This part carries a robot's bending wrist and its motor on the end of a rolling hub. Datum: wrist centre, x forward, y up, z across; the wrist bends about z.

- Hub: a head 56 high and 64 wide, corners 10 mm, from x −174 to −153. M4 threads at x −161, z ±23 in its top and bottom, and a 4 mm dowel hole on top. It drives with 32 Nm; bending there is 65 Nm.
- Wrist: 82 mm wide; its rear sweeps a 96 mm radius.
- Gear unit, from +z: 52 mm body, flange bearing at z 49, six M3 screws on 61 mm; 26 Nm peak.
- Motor: 40 mm square, 96 long, across at x −130.4, from z 49 inward, sliding ±1.5 mm. It hangs on a slotted plate, which two M4 screws clamp to the face at z 49, at x −116.4, y ±27.5.
- Stub axle, from −z: 30 mm journal, flange bearing at z −49, four M3 screws on 41 mm.
- Cables leave the hub's centre toward −z. A clip holds them, with an M4 screw in the face at z −49, at x −120, y −27.
- Covers, one on each side at z ±64: four M3 screws each, at x −22 and −104, y ±38.5.
- Coolant spray at the wrist; 300 a year.

A fork with a motor room in its root is mostly hollow, so it is cast in A356 with a core and then machined.

The gap is 85.2 mm wide, 1.6 mm more than the wrist on each side. It ends at x −103, 7 mm behind the wrist's sweep, with an 8 mm radius in the root's corners. The cheeks are 128 mm across. Each has a pocket 15 mm deep for belt or cables, which leaves a 6.4 mm wall for the gear unit or stub axle.

The motor lies across the root. At the end of its slide toward the wrist its side reaches x −108.9. Cast walls vary, and one that stood just there would take away belt travel. Milling the mouth of the room would free only the motor's flange, and behind it the motor is just as wide. So the room's front wall stands at x −106.9, which leaves it 2 mm to vary, and the room stays as cast. The gap's end is 3.9 mm further forward, so that a wall remains between them.

At the rear a milled socket, 22 mm deep, fits over the hub's head. Its flat sides pass on the twist, so four countersunk M4 screws and a dowel only hold the fork in place. The rims are faced to take covers with M3 screws.

The model, in FreeCAD:

```python
"""Forearm fork."""

import math
import FreeCAD as App
import Part
from FreeCAD import Vector

DRAFT = 1.1  # on castings and mouldings
LEAD_IN = 0.5
PIN_PRESS = 0.03
PITCH = {3: 0.5, 4: 0.7}
CLEARANCE = {4: 4.5}
SUNK_HEAD = 2.24  # ISO 10642, times the thread
X, Y, Z = Vector(1, 0, 0), Vector(0, 1, 0), Vector(0, 0, 1)
BELT_SIDE, CABLE_SIDE = 1, -1
SIDES = (BELT_SIDE, CABLE_SIDE)


def belt_centres(pitch, motor_teeth, teeth, length):
    free = length - (teeth + motor_teeth) * pitch / 2
    step = (teeth - motor_teeth) * pitch / math.pi
    return round((free + math.sqrt(free**2 - 2 * step**2)) / 4, 1)


MOTOR_SQUARE = 40
GEAR_BODY, GEAR_CIRCLE, GEAR_SCREW, GEAR_SCREWS = 52, 61, 3, 6
STUB_JOURNAL, STUB_CIRCLE, STUB_SCREW = 30, 41, 3
SMALL_SLOTS = ((-14, 27.5), (-14, -27.5))
TENSION_TRAVEL = 3
FORK_IN, FORK_ROOT, FORK_ROOT_R = 42.6, -103, 8
FORK_REAR, FORK_BULGE, FORK_W, FORK_BEVEL = -175, 6, 49, 5
FORK_H = 43
FORK_LENGTH = belt_centres(3, 20, 30, 336)
FORK_SCREWS = ((22, 38.5), (104, 38.5))
FORK_FLOOR, FORK_RIM = 49, 64
FORK_SCREW_X, FORK_SCREW_W, FORK_PLUGS = -161, 23, (-164.5, 33)
FORK_CLIP = (-120, -27)
HUB_HEAD, HUB_HEAD_R, HUB_HEAD_X = (56, 64), 10, (-174, -153)
POCKET_WALL = 4
BOSS_R = 5
BOSS_FILLET = 4.2


def taper(depth):
    return depth * math.tan(math.radians(DRAFT))


def line(start, end):
    return Part.LineSegment(start, end).toShape()


def arc(start, middle, end):
    return Part.Arc(start, middle, end).toShape()


def section(points):
    return Part.Face(Part.makePolygon(points + points[:1]))


def turned(points, at, way):
    """A solid from a turned section (r, z), with its axis along way."""
    shape = section([Vector(r, 0, z) for r, z in points]).revolve(Vector(0, 0, 0), Z, 360)
    shape.Placement = App.Placement(at, App.Rotation(Z, way))
    return shape


def holes(way, points, d, depth, core=0, drill_depth=0, sink=0):
    """A row of like holes. way points out of the metal; sink is a countersink's diameter."""
    r = d / 2
    if sink:
        mouth = [(0, 1), (sink / 2, 1), (sink / 2, 0), (r, r - sink / 2)]
    else:
        mouth = [(0, 0), (r, 0)]
    if core:
        end = [(core / 2, -depth), (core / 2, -drill_depth), (0, -drill_depth - 0.3 * core)]
    else:
        end = [(0, -depth)]
    return [turned(mouth + [(r, -depth)] + end, p, way) for p in points]


def tapped(way, points, d, depth, through=False, sink=0):
    if through:
        return holes(way, points, d, depth)
    return holes(way, points, d, depth, d - PITCH[d], depth + 3 * PITCH[d], sink)


def bore(way, at, d, depth):
    """A bore, whose mouth has a lead-in."""
    r = d / 2
    return turned([(0, 0), (r + LEAD_IN, 0), (r, -LEAD_IN), (r, -depth), (0, -depth)], at, way)


def bolt_circle(d, count, z, start=0):
    angles = [math.radians(start + 360 * k / count) for k in range(count)]
    return [Vector(d / 2 * math.cos(a), d / 2 * math.sin(a), z) for a in angles]


def drafted_slab(half, start, length, grow=-1):
    """A slab across Z, whose faces have draft from the parting at y = 0."""
    reach = 100
    edge = half + grow * taper(reach)
    points = [(0, half), (-reach, edge), (-reach, -edge), (0, -half), (reach, -edge), (reach, edge)]
    return section([Vector(start, y, z) for y, z in points]).extrude(X * length)


def rounded_block(x, y, z, r, way=None):
    """A block with all its edges rounded, or only those along way."""
    block = Part.makeBox(x[1] - x[0], y[1] - y[0], z[1] - z[0], Vector(x[0], y[0], z[0]))
    edges = [e for e in block.Edges
             if way is None or abs((e.Vertexes[1].Point - e.Vertexes[0].Point).dot(way)) > 1e-6]
    return block.makeFillet(r, edges)


def oval():
    """A cheek's outline, round the joint at the origin and the motor."""
    r, far = FORK_H, -FORK_LENGTH
    return Part.Face(Part.Wire([
        line(Vector(0, r, 0), Vector(far, r, 0)),
        arc(Vector(far, r, 0), Vector(far - r, 0, 0), Vector(far, -r, 0)),
        line(Vector(far, -r, 0), Vector(0, -r, 0)),
        arc(Vector(0, -r, 0), Vector(r, 0, 0), Vector(0, r, 0)),
    ]))


def pocket():
    """A cheek's pocket, which leaves a boss round each of the cover's screws."""
    r = FORK_H - POCKET_WALL
    edges = []
    for hand, screws, first, last in ((1, FORK_SCREWS, 0, -FORK_LENGTH), (-1, FORK_SCREWS[::-1], -FORK_LENGTH, 0)):
        up = Vector(0, hand * BOSS_FILLET, 0)
        start = Vector(first, hand * r, 0)
        for x, y in screws:
            boss = Vector(-x, hand * y, 0)
            dx = math.sqrt((BOSS_R + BOSS_FILLET)**2 - (y - r + BOSS_FILLET)**2)
            centres = [Vector(-x + s * dx, hand * (r - BOSS_FILLET), 0) for s in (hand, -hand)]
            touches = [boss + (c - boss) * (BOSS_R / (BOSS_R + BOSS_FILLET)) for c in centres]
            middles = []
            for centre, touch in zip(centres, touches):
                middle = up + touch - centre
                middle.normalize()
                middles.append(centre + middle * BOSS_FILLET)
            edges += [
                line(start, centres[0] + up),
                arc(centres[0] + up, middles[0], touches[0]),
                arc(touches[0], boss - Vector(0, hand * BOSS_R, 0), touches[1]),
                arc(touches[1], middles[1], centres[1] + up),
            ]
            start = centres[1] + up
        end = Vector(last, hand * r, 0)
        edges.append(line(start, end))
        edges.append(arc(end, Vector(last - hand * r, 0, 0), Vector(last, -hand * r, 0)))
    return Part.Face(Part.Wire(edges))


def cheek_features(side):
    """What every cheek has: the cover's threads, and either the drive's seats or the stub axle's."""
    way, wall = Z * side, FORK_FLOOR - FORK_IN + 1
    rim, floor = side * FORK_RIM, side * FORK_FLOOR
    features = tapped(way, [Vector(-x, hand * y, rim) for x, y in FORK_SCREWS for hand in (1, -1)], 3, 7)
    if side == BELT_SIDE:
        features.append(bore(way, Vector(0, 0, floor), GEAR_BODY, wall))
        features += tapped(way, bolt_circle(GEAR_CIRCLE, GEAR_SCREWS, floor, 180 / GEAR_SCREWS), GEAR_SCREW, wall, True)
        features += tapped(way, [Vector(-FORK_LENGTH - x, y, floor) for x, y in SMALL_SLOTS], 4, wall + 1)
    else:
        features.append(bore(way, Vector(0, 0, floor), STUB_JOURNAL, wall))
        features += tapped(way, bolt_circle(STUB_CIRCLE, 4, floor, 45), STUB_SCREW, wall, True)
        features += tapped(way, [Vector(FORK_CLIP[0], FORK_CLIP[1], floor)], 4, 9)
    return features


def fork_features():
    features = []
    for hand in (1, -1):
        points = [Vector(FORK_SCREW_X, hand * FORK_H, side * FORK_SCREW_W) for side in SIDES]
        features += holes(Y * hand, points, CLEARANCE[4], FORK_H - HUB_HEAD[0] / 2 + 1, sink=SUNK_HEAD * 4 + 0.1)
    features += holes(Y, [Vector(FORK_SCREW_X, FORK_H, 0)], 4 - PIN_PRESS, FORK_H - HUB_HEAD[0] / 2)
    # blind screws at the root's corners
    for side in SIDES:
        level = side * (FORK_W - taper(FORK_PLUGS[1]))
        points = [Vector(FORK_PLUGS[0], hand * FORK_PLUGS[1], level) for hand in (1, -1)]
        features += tapped(Z * side, points, 3, 9, sink=SUNK_HEAD * 3 + 0.1)
    return features


def bevelled_block():
    """A cast block with a bowed rear, parted at y = 0; its long edges are bevelled."""
    front = FORK_ROOT - 5
    start = FORK_REAR - 5
    block = drafted_slab(FORK_W, start, front - start)
    y, z = FORK_H - FORK_BEVEL, FORK_W
    side = [(FORK_H, z - FORK_BEVEL), (y - 10, z + 10), (10 - y, z + 10), (-FORK_H, z - FORK_BEVEL)]
    outline = side + [(a, -b) for a, b in reversed(side)]
    block = block.common(section([Vector(-400, a, b) for a, b in outline]).extrude(X * 800))
    r = (FORK_W**2 + FORK_BULGE**2) / (2 * FORK_BULGE)
    high = FORK_H + 1
    end = r - taper(high)
    bow = turned([(0, -high), (end, -high), (r, 0), (end, high), (0, high)], Vector(FORK_REAR + r, 0, 0), Y)
    return block.common(bow)


def fork_gap():
    root = FORK_ROOT - taper(60)
    points = [(FORK_ROOT, 0), (root, -60), (99, -60), (99, 60), (root, 60)]
    gap = drafted_slab(FORK_IN, FORK_ROOT - 5, 900, grow=1)
    gap = gap.common(section([Vector(x, y, -99) for x, y in points]).extrude(Z * 198)).removeSplitter()
    edges = [e for e in gap.Edges
             if e.CenterOfMass.x < FORK_ROOT + 1 and abs(abs(e.CenterOfMass.y) - 30) < 1]
    return gap.makeFillet(FORK_ROOT_R, edges)


def fork_casting():
    cheeks = oval().extrude(Z * (2 * FORK_RIM))
    cheeks.translate(Vector(0, 0, -FORK_RIM))
    return cheeks.fuse(bevelled_block()).removeSplitter().cut(fork_gap())


def fork_core():
    """The motor's room, whose front wall may vary by 2 before it takes away belt travel, and the way of the cables."""
    length = 8
    middle = -FORK_LENGTH - 6.5 + length / 2
    half_x = (MOTOR_SQUARE + TENSION_TRAVEL + 1 + length) / 2
    half_y = (MOTOR_SQUARE + 2) / 2
    reach = FORK_RIM + 25
    room = rounded_block((middle - half_x, middle + half_x), (-half_y, half_y), (-reach, reach), MOTOR_SQUARE / 8, Z)
    return room.fuse(rounded_block((-167, -140), (-11, 11), (-reach, 0), 5))


def hub_pocket():
    y, z = HUB_HEAD[0] / 2, HUB_HEAD[1] / 2
    return rounded_block((HUB_HEAD_X[1] - 30, HUB_HEAD_X[1]), (-y, y), (-z, z), HUB_HEAD_R, X)


fork = fork_casting().cut(fork_core()).cut(hub_pocket())
for side in SIDES:
    room = pocket().extrude(Z * (side * (FORK_RIM - FORK_FLOOR)))
    room.translate(Vector(0, 0, side * FORK_FLOOR))
    fork = fork.cut(room)
    for feature in cheek_features(side):
        fork = fork.cut(feature)
for feature in fork_features():
    fork = fork.cut(feature)

result = fork.removeSplitter()
Part.show(result)
```
